At one end of its travel, a soldering machine's wire reel and feeder pass out through a window in the hood's side panel. Fingers must be kept from them.
- The panel is 4 mm acrylic and may be drilled and slotted. The window is 200 wide and 315 high.
- Moving parts reach 69 beyond the panel's outer face, and come to 26 from the window's front edge. Keep 25 clear of them.
- The feed tube sags to 5 below the window's sill.
- Panel free for fixing: 45 in front of the window, 150 behind, 14 below, 20 above.
- It may stand out 110 at most.
- The operator must see how much wire is left.
- Someone may lean on its outer edge with 100 N. It must come off only with tools. 300 a year.

The reel's 69 mm and 25 mm of clearance ask for 94 inside; I make the box 100 deep, which gives 96. The side walls stand in line with the window's edges, so the front clearance stays at 26. Floor and roof lie 8 mm outside the window, so the tube hangs free above the floor.

A moulded or vacuum-formed box needs a tool, and 300 a year hardly pay for it. So I cut one blank from 4 mm acrylic by laser and bend it hot, with inner radii of 4 and a round relief at each corner.

The two side walls end in 28 mm flanges with three 4.5 mm screw holes each. Below the window there is no room for a flange, so floor and roof have two tabs each, which enter slots in the panel and locate the box.

Leaning gives 100 N x 0.1 m = 10 N m. Over 260 mm between the top and bottom screws, that is 19 N on each top screw.

CAD program (build123d, mm):

```python
"""Feeder guard. A fixed guard, bent hot from one blank. z = 0 is the panel's outer face, and z points out of the machine; x points to its rear and y up, both from the window's middle; the walls' flanges are screwed to it, and tabs on floor and roof locate it."""

from build123d import *

UP = (0, 0, 1)
DOWN = (0, 0, -1)
RIGHT = (1, 0, 0)
REAR = (0, 1, 0)
CUT = Mode.SUBTRACT
SIDES = (-1, 1)
CLEAR = {3: 3.4, 4: 4.5, 5: 5.5, 6: 6.6, 8: 9}


def pair(half, middle=0):
    return (middle - half, middle + half)


def row(pitch, count, middle=0):
    return tuple(middle + pitch * (k - (count - 1) / 2) for k in range(count))


def grid(xs, ys, zs):
    """Every point with one of these x, y and z."""
    xs, ys, zs = (v if isinstance(v, tuple) else (v,) for v in (xs, ys, zs))
    return [(x, y, z) for x in xs for y in ys for z in zs]


def frame(origin, x_way, z_way):
    return Location(Plane(origin=origin, x_dir=x_way, z_dir=z_way))


PANEL_T = 4
WINDOW_Y, WINDOW_Z = {-1: (108, 296), 1: (96, 296)}, (520, 835)  # front and rear edges, then sill and top, as measured in the machine; 1 is this window, -1 one in the opposite panel
GUARD_D, GUARD_LAP, GUARD_R, GUARD_FLANGE, GUARD_SEAM, GUARD_RELIEF = 100, 8, PANEL_T, 28, 0.5, PANEL_T / 2
GUARD_W, GUARD_H = WINDOW_Y[1][1] - WINDOW_Y[1][0] + 2 * PANEL_T, WINDOW_Z[1] - WINDOW_Z[0] + 2 * (GUARD_LAP + PANEL_T)
GUARD_SCREWS = grid(pair(GUARD_W / 2 + 16), row(130, 3), 0)
GUARD_TAB_X = pair(60)
GUARD_TAB_W = 20
GUARD_TAB_LEAD = 1


def facing(points, way):
    """A place at each point, with its z along way."""
    return [frame(p, REAR if abs(way[0]) > 0.9 else RIGHT, way) for p in points]


def block(xs, ys, zs, mode=Mode.ADD):
    with Locations((sum(xs) / 2, sum(ys) / 2, sum(zs) / 2)):
        Box(abs(xs[1] - xs[0]), abs(ys[1] - ys[0]), abs(zs[1] - zs[0]), mode=mode)


def holes(points, way, d, depth):
    """Plain holes in the face that looks along way."""
    with Locations(*facing(points, way)):
        Cylinder(d / 2, depth, align=(Align.CENTER, Align.CENTER, Align.MAX), mode=CUT)


def across_y(y):
    """A sketch plane of x and z at y; it extrudes toward -y."""
    return Plane.XZ.offset(-y)


def patch(xs, ys, mode=Mode.ADD, radius=0):
    with Locations((sum(xs) / 2, sum(ys) / 2)):
        size = abs(xs[1] - xs[0]), abs(ys[1] - ys[0])
        RectangleRounded(*size, radius, mode=mode) if radius else Rectangle(*size, mode=mode)


def flange(corner, inward, rising, width, height, t, radius):
    """A square bend and its leg. corner: the middle of the outer corner line; inward: along the base; rising: along the leg."""
    plane = Plane(origin=corner, x_dir=inward, z_dir=Vector(inward).cross(Vector(rising)))
    outer = radius + t
    with BuildSketch(plane, mode=Mode.PRIVATE) as sketch:
        with Locations((outer, outer)):
            Circle(outer)
            Circle(radius, mode=CUT)
        patch((0, outer), (0, outer), Mode.INTERSECT)
        patch((0, t), (outer, height))
    extrude(sketch.sketch, amount=width / 2, both=True)


bend = GUARD_R + PANEL_T
half_w, half_h, shoulder = GUARD_W / 2 - bend, GUARD_H / 2 - bend, GUARD_D - bend - GUARD_RELIEF
with BuildPart() as guard:
    block(pair(half_w), pair(half_h), (GUARD_D - PANEL_T, GUARD_D))
    holes(grid(pair(half_w), pair(half_h), GUARD_D), UP, 2 * GUARD_RELIEF, PANEL_T)
    for side in SIDES:
        wall, end, high = side * (GUARD_W / 2 - PANEL_T), side * (GUARD_H - PANEL_T) / 2, GUARD_H - 2 * (PANEL_T + GUARD_SEAM)
        flange((side * GUARD_W / 2, 0, GUARD_D), (-side, 0, 0), DOWN, 2 * (half_h - GUARD_RELIEF), GUARD_D - shoulder, PANEL_T, GUARD_R)
        flange((wall, 0, 0), (side, 0, 0), UP, high, shoulder, PANEL_T, GUARD_R)
        block((wall + side * bend, side * (GUARD_W / 2 + GUARD_FLANGE)), pair(high / 2), (0, PANEL_T))
        flange((0, side * GUARD_H / 2, GUARD_D), (0, -side, 0), DOWN, 2 * (half_w - GUARD_RELIEF), GUARD_D - shoulder, PANEL_T, GUARD_R)
        with BuildSketch(across_y(end)) as flap:
            patch(pair(GUARD_W / 2), (GUARD_SEAM, shoulder))
            for x in GUARD_TAB_X:
                patch(pair(GUARD_TAB_W / 2, x), (-PANEL_T, GUARD_SEAM))
            chamfer(flap.vertices().group_by(Axis.Y)[0], GUARD_TAB_LEAD)
        extrude(amount=PANEL_T / 2, both=True)
    fillet([edge for rim in (0, -1) for edge in guard.edges().filter_by(Axis.Z).group_by(Axis.X)[rim]], GUARD_R)
    holes(GUARD_SCREWS, DOWN, CLEAR[4], PANEL_T)

result = guard.part
```
